Two of these arms carry the front rotors of a 112 g folding drone, 400,000 a year, each swinging 105° by hand between stops in the body and taking 1 m/s landings through a leg 4.6 mm outboard of its rotor. From the rotor axis and the pod's reference plane, z 0: the hinge axis is 65 mm away, where a 5.4 mm post ends at z −3.5 above a land at −8, which has two 0.25 mm teeth with 30° flanks, set at half fold; the body's roof there is at −1.1, and a 5.5 × 1.2 mm silicone ring goes under it. Two 3 mm bushes with 4 mm flanges seat at z −1 and −6 above a 14.9 mm crown wheel; an 8 × 16 mm motor lies at z −5.1, starting 9.8 mm from the rotor axis, and its 0.7 mm leads must get past the hinge. A cover closes the pod from below at z −8, with four 1.3 mm holes at x 10.3 and −8, y ±6.1, a hook at the outer end and a 1.4 mm screw at x 32.

Motor, leads and the lower bush go in from below, so the arm is an ABS channel open underneath, with 1 mm walls and a round pod. It is symmetrical, and one mould serves both sides.

Two cradles of 7.96 mm grip the 8 mm motor, and six slots above it admit cooling air. The bushes press into a central tube from both ends.

The root's head is only 4.6 mm deep, while a 7.9 mm sleeve inside it goes down to the land. That leaves a way for the leads round the sleeve. The flanks sweep up into the head with a 1.5 mm radius, and two webs tie them to it, because the landing moment passes here.

Two lobes under the sleeve drop behind the teeth at each end of the swing. The ring sits in a 0.55 mm recess, so the roof squeezes it to 0.95 mm and it presses the lobes down. Bulkheads stiffen the flanks where they meet the body's stops.

The part in CadQuery (millimetres):

```python
"""Front arm."""

import math
import cadquery as cq

SIDES = (1, -1)
DRAFT = 1
RIB_DRAFT = 0.6
WALL = 1.0
RIB = 1.0
BUSH_PRESS = 0.02
LEAD_IN = 0.3
SMALL_PILOT = 1.1
BOSS_D = 3.2
PILOT_DEPTH = 3.7
FRONT = dict(rise=1.5, length=65, fold=105)
PIVOT_BORE = 5.6
SLEEVE_D = 7.9
ROOT_D = 10
RING_SEAT_D = 8.8
RING_SEAT_H = 0.55
DETENT_LIFT, DETENT_W, DETENT_RAMP = 0.25, 0.9, 30
STOP_T = 1.3
BEAM_ROWS = [(5, 5.25, 2.6), (27, 5.25, 2.6), (42, 4.6, 2.6)]
ROOT_HALF_W, ROOT_EDGE_R, CREASE_X = 4.85, 1.1, (21, 19)  # from the hinge: where the round edges break into the root's flat panel
ARM_H, ROOT_H, ROOT_HEAD_H, ROOT_L = 11, 6.5, 4.6, 11
ARM_STEP_X = (45, 52.5)
ROOT_RIB_X = (7, 18)  # from the hinge, behind the faces that meet the stops
FLANK_END_X, FLANK_END_R = 4.2, 1.5  # from the hinge: where the flanks sweep up into the root's head
ROOT_WEB_Y = 2.5  # inner face of the webs that tie the flanks to the head
LEAD_NOTCH_W, LEAD_NOTCH_H = 4.2, 2.5
POD_R, POD_TOP, POD_SEAM, POD_EDGE_R = 9.5, 1.2, -8, 2.4
POD_WELL_R, POD_WELL_RIM_R, POD_WELL_Z = 4, 6.1, -1
POD_NECK = (12, 5.6)  # where the pod runs into the beam
POD_PINS = [(10.3, 6.1), (-8, 6.1)]
POD_RIB_D = 2.2
POD_PIN_D = 1.1
POD_PIN_H = 2.5
ARM_SLOTS, ARM_SLOT_Y, ARM_SLOT_W = [(10.2, 13), (14.3, 18.2), (19.8, 24)], 1.8, 1.1
CRADLE_X = (13.65, 24.8)
COVER_SCREW_X = 32
CATCH_X, CATCH_W, CATCH_Z = -10.7, 2.2, -1.8  # the rib on the pod that the hook snaps over
MOTOR_D = 8
MOTOR_L = 16
MOTOR_GRIP = 0.04
MOTOR_X, MOTOR_Z = 9.8, -5.1
BUSH_D = 3
BUSH_TUBE_D, BUSH_TUBE_Z, BUSH_SEAT_H = 5, -6, 1.7


def tan(degrees):
    return math.tan(math.radians(degrees))


def polar(length, degrees):
    return length * math.cos(math.radians(degrees)), length * math.sin(math.radians(degrees))


def spot(u, v, w, axis):
    """The point u, v across an axis and w along it."""
    return cq.Vector(*{"x": (w, u, v), "y": (u, w, v), "z": (u, v, w)}[axis])


def both_sides(half):
    """A whole outline from its right half."""
    return [*half, *((-c[0], *c[1:]) for c in reversed(half) if c[0])]


def oblong(u0, u1, v0, v1, radius=0):
    return [(u0, v0, radius), (u1, v0, radius), (u1, v1, radius), (u0, v1, radius)]


def centred(u, v, width, height, radius=0):
    return oblong(u - width / 2, u + width / 2, v - height / 2, v + height / 2, radius)


def inset(corners, by):
    """The outline moved inward; rounded corners keep their centres."""
    points = [cq.Vector(c[0], c[1], 0) for c in corners]
    turn = math.copysign(1, sum(a.cross(b).z for a, b in zip(points, points[1:] + points[:1])))
    moved = []
    for k, corner in enumerate(corners):
        a, b = (points[k] - points[k - 1]).normalized(), (points[(k + 1) % len(points)] - points[k]).normalized()
        point = points[k] + cq.Vector(-a.y - b.y, a.x + b.x, 0) * (turn * by / (1 + a.dot(b)))
        radius = corner[2] if len(corner) > 2 else 0
        moved.append((point.x, point.y, max(radius - math.copysign(1, a.cross(b).z * turn) * by, 0.2) if radius else 0))
    return moved


def contour(corners, w, axis="z"):
    """A closed wire of lines and arcs through corners (u, v, radius), at w along the axis."""
    points, count = [cq.Vector(c[0], c[1], 0) for c in corners], len(corners)
    legs = [((points[k - 1] - p).normalized(), (points[(k + 1) % count] - p).normalized()) for k, p in enumerate(points)]
    halves = [a.getAngle(b) / 2 for a, b in legs]
    reach = [c[2] / math.tan(h) if len(c) > 2 else 0 for c, h in zip(corners, halves)]
    room = [min(1, 0.98 * (points[k] - points[k - 1]).Length / max(reach[k] + reach[k - 1], 1e-9)) for k in range(count)]
    bends = []
    for k, (p, (a, b), half) in enumerate(zip(points, legs, halves)):
        t = reach[k] * min(room[k], room[(k + 1) % count])
        bend = (p + a * t, p + (a + b).normalized() * (t * (1 - math.sin(half)) / math.cos(half)), p + b * t) if t else (p,)
        bends.append([spot(q.x, q.y, w, axis) for q in bend])
    edges = []
    for bend, following in zip(bends, bends[1:] + bends[:1]):
        if len(bend) == 3:
            edges.append(cq.Edge.makeThreePointArc(*bend))
        edges.append(cq.Edge.makeLine(bend[-1], following[0]))
    return cq.Wire.assembleEdges(edges)


def prism(corners, start, end, draft=0, axis="z"):
    """An outline drawn from start to end along an axis; it narrows by the draft on the way, or widens if that is negative."""
    outline = contour(corners, start, axis)
    if draft:
        far = contour(inset(corners, abs(end - start) * tan(draft)), end, axis)
        body = cq.Solid.makeLoft([outline, far], True)
    else:
        body = cq.Solid.extrudeLinear(outline, [], spot(0, 0, end - start, axis))
    return cq.Workplane(obj=body)


def peg(u, v, d, start, end, draft=0, axis="z"):
    """A round pin or hole of diameter d at its start."""
    origin, way, length = spot(u, v, start, axis), spot(0, 0, end - start, axis), abs(end - start)
    if draft:
        body = cq.Solid.makeCone(d / 2, d / 2 - length * tan(draft), length, origin, way)
    else:
        body = cq.Solid.makeCylinder(d / 2, length, origin, way)
    return cq.Workplane(obj=body)


def mouth(u, v, d, at, inward, lead=LEAD_IN, axis="z"):
    """The lead-in chamfer of a hole whose mouth lies at "at"."""
    return peg(u, v, d + 2 * lead, at, at + inward * (lead + 0.05), 45, axis)


def turned(profile):
    """A body of revolution about z from corners (radius, z, rounding)."""
    body = cq.Solid.revolve(contour(profile, 0, "y"), [], 360, cq.Vector(0, 0, 0), cq.Vector(0, 0, 1))
    return cq.Workplane(obj=body)


def detent_tooth(height=DETENT_LIFT):
    """A ridge with ramped flanks that runs across a hinge along x, standing on z = 0."""
    half = [(DETENT_W / 2 + (DETENT_LIFT - z) / tan(DETENT_RAMP), z) for z in (-0.1, height)]
    return prism(both_sides(half), -SLEEVE_D, SLEEVE_D, axis="x")


def detent_relief(arm):
    """What is taken off the foot of an arm's sleeve to leave its two lobes."""
    swing, depth = abs(arm["fold"]) / 2, DETENT_LIFT + 0.05
    teeth = [detent_tooth(depth).rotate((0, 0, 0), (0, 0, 1), side * swing) for side in SIDES]
    relief = teeth[0].union(teeth[1])
    for side in SIDES:
        relief = relief.union(prism([(0, 0), polar(SLEEVE_D, side * swing), polar(SLEEVE_D, side * (180 - swing))], -0.1, depth))
    relief = relief.intersect(peg(0, 0, SLEEVE_D + 0.4, -1, 1))
    return relief.translate((arm["length"], 0, -arm["rise"] - ROOT_H))


def beam_slope(arm):
    return arm["rise"] / (arm["length"] - ROOT_L - BEAM_ROWS[1][0])


def beam_top(arm, x):
    """The arm's top is level over the motor and at the root, and slopes between them."""
    return -min(max(x - BEAM_ROWS[1][0], 0) * beam_slope(arm), arm["rise"])


def beam(arm, wall=0):
    """The arm's channel, open below."""
    rows = [*BEAM_ROWS, (arm["length"] - CREASE_X[0], ROOT_HALF_W, BEAM_ROWS[-1][2])]
    rows += [(arm["length"] - short, ROOT_HALF_W, ROOT_EDGE_R) for short in (CREASE_X[1], ROOT_L, 2 * bool(wall))]
    sections = []
    for x, half, radius in rows:
        top = beam_top(arm, x)
        sections.append(contour(inset(both_sides([(half - ARM_H * tan(DRAFT), top, radius), (half + 3 * tan(DRAFT), top - ARM_H - 3)]), wall), x, "x"))
    return cq.Workplane(obj=cq.Solid.makeLoft(sections, True))


def pod(wall=0):
    r, top = POD_R - wall, POD_TOP - wall
    well = [(0, POD_WELL_Z - wall), (POD_WELL_R + wall / 2, POD_WELL_Z - wall), (POD_WELL_RIM_R + wall / 2, top, 0.8 - wall / 2)]
    return turned([*well, (r - 0.45, top, POD_EDGE_R - wall), (r, POD_SEAM), (r, POD_SEAM - wall - 0.5), (0, POD_SEAM - wall - 0.5)])


def pod_neck():
    return [(3.4, -POD_R + 0.8), (POD_NECK[0], -POD_NECK[1], 0.6), (POD_NECK[0], POD_NECK[1], 0.6), (3.4, POD_R - 0.8)]


def pod_pins():
    return [(x, side * y) for x, y in POD_PINS for side in SIDES]


def arm_underside(arm):
    """The arm's lower edge as x and z, from outside the pod to beyond the hinge."""
    step, length, sole, head = POD_NECK[0] + 0.15, arm["length"], -arm["rise"] - ROOT_H, -arm["rise"] - ROOT_HEAD_H
    knee = (ARM_STEP_X[0], beam_top(arm, ARM_STEP_X[0]) - ARM_H)
    return [(-40, POD_SEAM), (step, POD_SEAM), (step + 0.1, -ARM_H), knee, (ARM_STEP_X[1], sole), (length - FLANK_END_X - 0.1, sole), (length - FLANK_END_X, head, FLANK_END_R), (length + 30, head)]


def motor_seat(x0, x1):
    """The motor's room, open toward the cover, whose pad presses the can into its crown."""
    r = (MOTOR_D - MOTOR_GRIP) / 2
    return peg(0, MOTOR_Z, 2 * r, x0, x1, axis="x").union(prism(both_sides([(r - 0.005, MOTOR_Z), (r + 0.08, -ARM_H - 1)]), x0, x1, axis="x"))


def root_rib(arm, x):
    """A bulkhead behind a face that meets a stop, notched for the motor's leads."""
    foot = beam_top(arm, x) - ROOT_H + 0.1
    notch = prism(both_sides([(LEAD_NOTCH_W / 2, foot + LEAD_NOTCH_H, 0.8), (LEAD_NOTCH_W / 2 + 0.2, foot - 1)]), x - 2, x + 2, axis="x")
    return prism(centred(x, 0, STOP_T, 12), foot, 0, -DRAFT).intersect(beam(arm, WALL / 2)).cut(notch)


def root_web(arm, side):
    """It thickens a flank from the last bulkhead to the head, over the motor's leads, and carries the arm's bending into the hinge."""
    plan = oblong(arm["length"] - ROOT_RIB_X[0], arm["length"] - 1, side * ROOT_WEB_Y, side * 6)
    return prism(plan, -arm["rise"] - ROOT_HEAD_H, 0, -DRAFT).intersect(beam(arm, WALL / 2))


sizes = FRONT

length, root = sizes["length"], -sizes["rise"]
behind_bulkhead = prism([(MOTOR_X - 0.4, -20), (MOTOR_X, 0), (length, 0), (length, -20)], -10, 10, axis="y")
arm = (
    beam(sizes)
    .union(pod())
    .union(prism(pod_neck(), POD_SEAM - 0.5, -2.2, 3))
    .union(prism(oblong(CATCH_X, WALL - POD_R, -CATCH_W / 2, CATCH_W / 2), POD_SEAM - 0.5, CATCH_Z, RIB_DRAFT))
)
for x, y in pod_pins():
    arm = arm.union(peg(x, y, POD_RIB_D, POD_SEAM - 0.5, -3, DRAFT))
arm = (
    arm.cut(pod(WALL).add(beam(sizes, WALL).intersect(behind_bulkhead)))
    .union(peg(length, 0, ROOT_D, root - ROOT_HEAD_H, root, DRAFT))
    .intersect(prism([*arm_underside(sizes), (length + 30, 10), (-40, 10)], -20, 20, axis="y"))
)

# inside
arm = arm.union(peg(length, 0, SLEEVE_D, root - ROOT_H, root - 1, -DRAFT))
arm = arm.union(peg(0, 0, BUSH_TUBE_D, BUSH_TUBE_Z, POD_WELL_Z - 0.5, -DRAFT))
for x, y in pod_pins():
    arm = arm.union(peg(x, y, POD_PIN_D, POD_SEAM + 0.1, POD_SEAM - POD_PIN_H))
for x0, x1 in ((CRADLE_X[0] - RIB / 2, CRADLE_X[0] + RIB / 2), (CRADLE_X[1] - RIB / 2, MOTOR_X + MOTOR_L + RIB / 2)):  # the rear cradle runs into the can's end stop
    cradle = prism(oblong(x0, x1, -6, 6), MOTOR_Z - 1, 0, -DRAFT).intersect(beam(sizes, WALL / 2))
    arm = arm.union(cradle.cut(motor_seat(x0 - 0.5, x1 + 0.5)))
arm = arm.union(prism(centred(MOTOR_X + MOTOR_L + 0.65, 0, RIB, 12), -3.2, 0, -DRAFT).intersect(beam(sizes, WALL / 2)))
for x in ROOT_RIB_X:
    arm = arm.union(root_rib(sizes, length - x))
for side in SIDES:
    arm = arm.union(root_web(sizes, side))
arm = arm.union(peg(COVER_SCREW_X, 0, BOSS_D, -ARM_H + 2.3, beam_top(sizes, COVER_SCREW_X) - WALL / 2, -DRAFT))

holes = prism(both_sides([(1.9, MOTOR_Z + 2.1, 1.5), (2.05, POD_SEAM - 1)]), POD_R - 2.5, MOTOR_X + 0.5, axis="x")
holes.add(peg(0, 0, BUSH_D - 0.4, BUSH_TUBE_Z, POD_TOP, DRAFT))
for z, way in ((BUSH_TUBE_Z, 1), (POD_WELL_Z, -1)):
    holes.add(peg(0, 0, BUSH_D - BUSH_PRESS, z, z + way * BUSH_SEAT_H))
    holes.add(mouth(0, 0, BUSH_D - BUSH_PRESS, z, way, 0.2))
holes.add(peg(length, 0, PIVOT_BORE + 0.06, root - ROOT_H, root, RIB_DRAFT))
holes.add(mouth(length, 0, PIVOT_BORE, root - ROOT_H, 1, 0.2))
holes.add(peg(length, 0, RING_SEAT_D, root - RING_SEAT_H, root + 0.1))
holes.add(detent_relief(sizes))
holes.add(peg(COVER_SCREW_X, 0, SMALL_PILOT + 0.05, -ARM_H, -ARM_H + 3.3 + PILOT_DEPTH, RIB_DRAFT))
for x0, x1 in ARM_SLOTS:
    for side in SIDES:
        holes.add(prism(centred((x0 + x1) / 2, side * ARM_SLOT_Y, x1 - x0, ARM_SLOT_W, 0.3), -WALL - 0.4, 1))

result = arm.cut(holes)
```
